A 3 m aluminium plate, heated to 200 °C, stands on studs above a steel frame. At each end of its centre row, one support must carry it and hold it crosswise within about 0.3 mm, yet let it grow lengthwise. Please design that support; 40 a year.

It projects from the inner side of an end rail, a 50.8 mm square tube. The stud carries a round sleeve of 20 mm, whose axis is 49.6 mm from the rail's side when cold. Hot, it moves up to 6.1 mm towards the rail.

The load comes down through a mica washer, 50 mm across, that slides on the support's top, 21.7 mm below the top of the rail. A 44 mm washer on the same stud stops the plate from lifting. There is 9.9 mm between the two washers.

Allow 0.9 kN downward, twice an even share.

One direction must be free and the other held, and a slot round the sleeve does both. The lug is a flat piece of 7.94 mm S235, laser-cut, tumbled, welded by its edge to the rail and painted.

- **Slot:** 45 x 20.5 mm, its length along the table. Crosswise the 20 mm sleeve has 0.25 mm each side. Lengthwise it has 12.5 mm each way, twice the 6.1 mm of growth, so a lug welded a few millimetres out still works.
- **Outline:** 85 x 60 mm. The mica washer has 5 mm to spare at each side and 10 mm at the free end.
- **Thickness:** it leaves 2 mm of play between the washers, so that a painted lug welded slightly askew doesn't jam.
- **Strength:** the stress is highest at the weld, 900 N x 49.6 mm / (60 x 7.94² / 6) = 71 MPa. The slot starts 27 mm out from there, where the moment is smaller.

The two free corners have a 10 mm radius.

The part in OpenSCAD (millimetres):

```openscad
// Guide lug.

$fn = 96;

LUG_T = 7.94;
TUBE = 50.8;
STUD_OFFSET = 75;
LUG = [85, 60];
LUG_R = 10;
SLEEVE_D = 20;
SLEEVE_PLAY = 0.5;
SLIDE_SLOT = [45, 30];
GUIDE_W = SLEEVE_D + SLEEVE_PLAY;
length = SLIDE_SLOT[0];
width = GUIDE_W;
turn = 0;

module outline() {
    hull() {
        translate([0, -LUG[1] / 2])
            square([LUG[0] - LUG_R, LUG[1]]);
        for (y = [-1, 1])
            translate([LUG[0] - LUG_R, y * (LUG[1] / 2 - LUG_R)])
                circle(r = LUG_R);
    }
}

module slot(length, width) {
    hull()
        for (x = [-1, 1])
            translate([x * (length - width) / 2, 0])
                circle(d = width);
}

module lug() {
    linear_extrude(height = LUG_T)
        difference() {
            outline();
            translate([STUD_OFFSET - TUBE / 2, 0])
                rotate(turn)
                    slot(length, width);
        }
}

lug();
```
